This door closes the battery bay under a toy robot: three AA cells, 69 g together. Datum: centre of its recess, on the base's outer face, z into the robot.

- Recess: 67.5 x 45.5 mm, 1.9 deep, corners 2.25. On the -x side an ear 11.5 wide ends round the screw axis at x = -37.3, y = 0.
- On that axis a brass M2.5 insert has its mouth at z = 8.7. The hole below it is 9 mm across up to z = 4.3, then narrows to 6.2.
- Screw: M2.5 x 10, head 5 x 2.1, necked to 1.8 over its first 5.5 mm. It must stay in the door when undone.
- On the +x side, two windows 8.8 wide at y = ±13 give access over the 2 mm floor. Its edge is at x = 33.75, with room to x = 35.9.
- Cells: along x, at y = 0 and ±14.7, axes at z = 9.5, up to 14.5 across.

It must survive drops from 850 mm. 60,000 a year.

One screw has to hold the whole door, so the opposite edge hooks in. Two tabs, 8 mm wide and 1.3 thick, reach 1.75 mm over the floor with 0.2 mm of play. The door goes in tilted and swings shut.

I mould it in ABS, as a 1.9 mm plate that lies flush with 0.25 mm round its edge. On the ear a boss rises to z = 8.7 and bears on the insert. The screw then clamps the boss against the insert and does not bend the plate.

The head sits at z = 2.7, sunk 0.6 mm below the outer face. Under it a lip 1.2 mm thick has a 2.2 mm hole: wide enough for the 1.8 neck, too narrow for the 2.5 thread. The screw is driven through it once. When undone, the thread drops behind the lip and lies wholly inside the boss.

Four ribs, 1.4 mm high, stand in the valleys between the cells.

The model, in CadQuery:

```python
"""Battery door. The brief's datum lies at (0, CELL_Y, FLOOR_Z) = (0, 37.7, 4.5) here; the axes point the same way."""

import math
import cadquery as cq

WALL = 2
FLOOR_Z = 4.5
FLOOR_TOP = FLOOR_Z + WALL
SIDES = (1, -1)
BIG_CLEAR = 2.9
SCREW_WELL = 5.4
CELL_PITCH = 14.7
CELL_Y = 37.7
DOOR_HALF_X = 33.5
DOOR_HALF_Y = 22.5
DOOR_THICK = 1.9
DOOR_SCREW = (-37.3, CELL_Y)
DOOR_EAR = 11
DOOR_TABS_Y = (CELL_Y - 13, CELL_Y + 13)
DOOR_TAB_WIDTH = 8
HOOK_REACH = 2
HOOK_PLAY = 0.2
DOOR_SEAT_Z, DOOR_LIP_D, DOOR_LIP_THICK = 7.2, 2.2, 1.2  # the lip is narrower than the thread, and keeps the screw by its neck
INSERT_Z = 13.2
DRAFT = math.tan(math.radians(0.7))


def rib(x, y, tip_z, root_z):
    """An upright block of this size at its tip, which widens toward its root."""
    length, width = abs(x[1] - x[0]), abs(y[1] - y[0])
    grow = 2 * abs(root_z - tip_z) * DRAFT
    return (
        cq.Workplane("XY", origin=(sum(x) / 2, sum(y) / 2, root_z))
        .rect(length + grow, width + grow)
        .workplane(offset=tip_z - root_z)
        .rect(length, width)
        .loft(ruled=True)
    )


def spun(profile):
    """A profile of (radius, height), turned about the door screw's axis."""
    return cq.Workplane("XZ", origin=(*DOOR_SCREW, 0)).polyline(profile).close().revolve(360, (0, 0, 0), (0, 1, 0))


top, lip_top = FLOOR_Z + DOOR_THICK, DOOR_SEAT_Z + DOOR_LIP_THICK

ear = (
    cq.Workplane("XY", origin=(DOOR_SCREW[0] + DOOR_EAR / 2, CELL_Y, FLOOR_Z))
    .slot2D(2 * DOOR_EAR, DOOR_EAR)
    .extrude(DOOR_THICK)
)
door = (
    cq.Workplane("XY", origin=(0, CELL_Y, FLOOR_Z))
    .rect(2 * DOOR_HALF_X, 2 * DOOR_HALF_Y)
    .extrude(DOOR_THICK)
    .edges("|Z")
    .fillet(2)
    .union(ear)
)

# the boss on the ear bears on the insert; the undone screw's thread lies inside it, behind the lip
boss = spun([(0, top - 0.5), (4.1, top - 0.5), (4.05, lip_top), (2.85, lip_top + 1), (2.75, INSERT_Z), (0, INSERT_Z)])
bore = spun([
    (0, DOOR_SEAT_Z - 4),
    (SCREW_WELL / 2 + 4 * DRAFT, DOOR_SEAT_Z - 4),
    (SCREW_WELL / 2, DOOR_SEAT_Z),
    (DOOR_LIP_D / 2, DOOR_SEAT_Z),
    (DOOR_LIP_D / 2, lip_top),
    (BIG_CLEAR / 2, lip_top),
    (BIG_CLEAR / 2 + 6 * DRAFT, lip_top + 6),
    (0, lip_top + 6),
])
door = door.union(boss).cut(bore)

# two tabs that hook over the floor, and ribs that keep the cells in their rows; the cells lie on the plate
edge, tip, under = DOOR_HALF_X, DOOR_HALF_X + HOOK_REACH, FLOOR_TOP + HOOK_PLAY
hook = [(edge, top - 0.5), (edge - 1.8, top - 0.5), (edge - 1.5, under + 1.3), (tip - 0.6, under + 1.3), (tip, under + 0.7), (tip, under), (edge, under)]
for y in DOOR_TABS_Y:
    door = door.union(
        cq.Workplane("XZ", origin=(0, y + DOOR_TAB_WIDTH / 2, 0)).polyline(hook).close().extrude(DOOR_TAB_WIDTH)
    )
for side in SIDES:
    for s in SIDES:
        y = CELL_Y + s * CELL_PITCH / 2
        door = door.union(rib((side * 14, side * 15.2), (y - 3, y + 3), top + 1.4, top - 0.5))

result = door
```
